A linear rail is screwed onto a hollow aluminium frame whose top wall is only 2.2 mm thick. This part sits in the hollow and takes the rail's screws.

Datum: the frame's motor end, and the underside of the top wall.
- Twelve M3 screws in line, 25 mm apart, the first at 63.5 mm. They come from above, unseen, and reach 6.3 mm below the wall.
- The frame is 378 mm long. The hollow is 7.5 mm wide under the wall.
- End pieces close the frame and reach 2.4 mm into it. Each has a notch 6.4 mm wide, with its floor 6.2 mm below the wall, that must carry this part until the screws are in.
- Each thread must stand 1 N m of tightening.
- Indoors; 200 a year.

One long bar does the work of twelve loose nuts that nobody could reach. It is 6 mm square 6061-T6, sawn to 377.6 mm, so it lies in both end notches with 0.2 mm of play at each end and cannot be trapped between the end pieces.

Each hole has 5.6 mm of thread: eleven turns of M3, where the frame's wall would give four. At 1 N m a screw pulls about 1 / (0.2 × 0.003) = 1.7 kN, which that length of aluminium thread holds. The screws pass right through and stand out by 0.3 mm.

Because the screws arrive unseen and the bar can lie 0.2 mm low or to one side, each hole has a 90° countersink, 3.8 mm across, on top. The bar is drilled, countersunk and tapped in a jig, which keeps the 25 mm pitch.

The model, in CadQuery:

```python
"""Nut bar. x = 0 is the frame's motor end; z = 0 bears under the frame's top wall."""

import cadquery as cq

M3 = 3
BODY_L = 378
BAR_W, BAR_PLAY, BAR_SINK_D = 6, 0.2, 3.8
RAIL_X = 53.5
RAIL_FIRST, RAIL_PITCH, RAIL_HOLES = 10, 25, 12
RAIL_SCREWS_X = [RAIL_X + RAIL_FIRST + k * RAIL_PITCH for k in range(RAIL_HOLES)]

bar = (
    cq.Workplane("XY", origin=(BAR_PLAY, 0, -BAR_W))
    .box(BODY_L - 2 * BAR_PLAY, BAR_W, BAR_W, centered=(False, True, False))
    .copyWorkplane(cq.Workplane("XY"))
    .pushPoints([(x, 0) for x in RAIL_SCREWS_X])
    .cskHole(M3, BAR_SINK_D, 90)
)

result = bar
```
